- Turns a shaft's rotation into the stroke of a single-piston solvent pump.
- Motion: the follower goes 10 mm forward at a steady rate for most of the turn, then returns within 0.12 s at 127 turns a minute.
- Follower: hardened roller, 35 mm across and 18 mm wide. Its centre is 42.5 mm from the shaft's axis when drawn back, and a spring holds it on the track.
- Shaft: 16.98 mm, with a 5 mm wide key whose top is 10.5 mm from the axis. The key points away from the roller when the roller is drawn back. Seen from the pulley's end, the shaft turns clockwise.
- A collar on the shaft, 22 mm across, stops the cam 8 mm to the pulley's side of the roller's middle. A spacer bears on the other face.
- Room: 37 mm from the axis to the housing's floor.
- Load: 2.31 kN while delivering. With a blocked line the shaft stalls at 8.6 N m.
- Runs in grease. 600 pumps a year, one in each.

Steady flow needs a track that climbs evenly, and the refill has to be short. The track rises over 270 degrees and falls in 90, which at 127 turns a minute lasts 60 / 127 / 4 = 0.118 s. Blends of 15 degrees at both ends of the rise spare the roller a sudden change of speed.

The roller's place sets the base radius: 42.5 - 17.5 = 25 mm. The top is then at 35 mm, 2 mm clear of the floor. The track is convex all round, so a grinding wheel reaches every part of it.

The cam is 16 mm wide, centred under the roller. In the steady rise it climbs 2.25 mm per radian, so a stall presses with 8.6 / 0.00225 = 3.8 kN. Contact pressure is then √(3,800 x 113,000 x 0.097 / (π x 16)), about 910 MPa. That calls for a hard track: 16MnCr5, milled, broached for the key, case-hardened, then ground on bore and track.

In the last 15 degrees of the rise the slope fades, and a stalled shaft presses harder still. That case is to be tested.

The cam fits its key either way round, and only a dot tells its faces apart. Turned over, it would deliver in 90 degrees, at up to 10 mm per radian: that takes 2.31 x 10 = 23 N m, and the shaft stalls at 8.6. So the dot marks the face that goes toward the pulley (+Z in the program). It is 3 mm across, 0.5 mm deep and 17 mm from the axis, where the collar leaves it in sight, and is milled in the same clamping as the track.

CAD program (CadQuery, mm):

```python
"""Cam."""

import math
import cadquery as cq

STROKE = 10
ROLLER_D = 35
CAM_BASE, CAM_W, CAM_BORE, CAM_RISE, CAM_BLEND = 25, 16, 17, 270, 15  # degrees of delivery, and of speeding up and slowing down in it
KEY_W = 5
KEYWAY = 2.3
DOT_D, DOT_DEPTH, DOT_R = 3, 0.5, 17  # marks the face toward the pulley


def cam_point(degrees):
    """Where the roller touches: delivery at a steady rate between two short blends, then a harmonic refill."""
    rise, blend, turn = map(math.radians, (CAM_RISE, CAM_BLEND, degrees))
    rate = STROKE / (rise - blend)
    if turn > rise:
        speed = math.pi / (2 * math.pi - rise)
        lift, slope = STROKE / 2 * (1 + math.cos(speed * (turn - rise))), -STROKE / 2 * speed * math.sin(speed * (turn - rise))
    else:
        early, late = min(turn, blend), max(turn - rise + blend, 0)
        lift, slope = rate * (turn - early + (early**2 - late**2) / (2 * blend)), rate * (early - late) / blend
    centre = CAM_BASE + ROLLER_D / 2 + lift
    reach = ROLLER_D / 2 / math.hypot(centre, slope)
    x, y = centre - reach * centre, reach * slope
    angle = math.radians(degrees + 180)
    return (x * math.cos(angle) - y * math.sin(angle), x * math.sin(angle) + y * math.cos(angle))


cam = (
    cq.Workplane("XY")
    .spline([cam_point(degrees) for degrees in range(0, 360, 5)], periodic=True, makeWire=True)
    .extrude(CAM_W / 2)
    .mirror("XY", union=True)
    .faces(">Z")
    .workplane(origin=(0, 0, 0))
    .hole(CAM_BORE)
)
keyway = cq.Workplane("XY").center(CAM_BORE / 2, 0).box(2 * KEYWAY, KEY_W, CAM_W)

dot = cq.Workplane("XY", origin=(0, DOT_R, CAM_W / 2 - DOT_DEPTH)).circle(DOT_D / 2).extrude(DOT_DEPTH)

result = cam.cut(keyway).cut(dot)
```
